Where a guitar's fingerboard runs on over the soundboard, the neck's load can split the soundboard along the board's edges, since its grain runs lengthwise. A reinforcement is wanted on the inside. The fingerboard is 58 mm wide here and the soundboard's inner face is arched across to 12 m radius. There is 49 mm lengthwise between a transverse bar, 11 mm thick, and the neck block, and at least 210 mm across between the linings. On the centreline a 4 mm hexagon key passes beneath. Its axis is 7.2 mm below the soundboard's inner face at the middle of the bar and rises 2.8 degrees towards the neck block. The strings pull 845 N in all, and the air inside swings from dry to damp. Quantity: 400 a year.

The split would run with the soundboard's grain, so the answer is a thin spruce slat laid across it in one length. At 170 mm it reaches 56 mm beyond each edge of the fingerboard, which puts its ends well away from the lines where a crack would start. It is 28 mm wide and sits clear of both bar and block.

The key decides the thickness. With the slat centred 26 mm from the bar's middle, its far edge is 40 mm along. There the key's axis is 7.2 - 40 x tan 2.8° = 5.2 mm down, and its corners reach 2.3 mm higher. That leaves 2.9 mm, so I make the slat 2.5 mm thick. The gluing face is routed to the 12 m arch, about 0.3 mm lower at the ends, so it closes without being forced.

CAD program (CadQuery, mm):

```python
"""Fingerboard graft."""

import math
import cadquery as cq

TOP_R = 12000
BOARD_GRAFT = (170, 28, 2.5)

length, width, thickness = BOARD_GRAFT
end_z = math.sqrt(TOP_R**2 - (length / 2) ** 2) - TOP_R

graft = (
    cq.Workplane("XZ")
    .moveTo(-length / 2, -thickness)
    .lineTo(length / 2, -thickness)
    .lineTo(length / 2, end_z)
    .threePointArc((0, 0), (-length / 2, end_z))
    .close()
    .extrude(width / 2, both=True)
)

result = graft
```
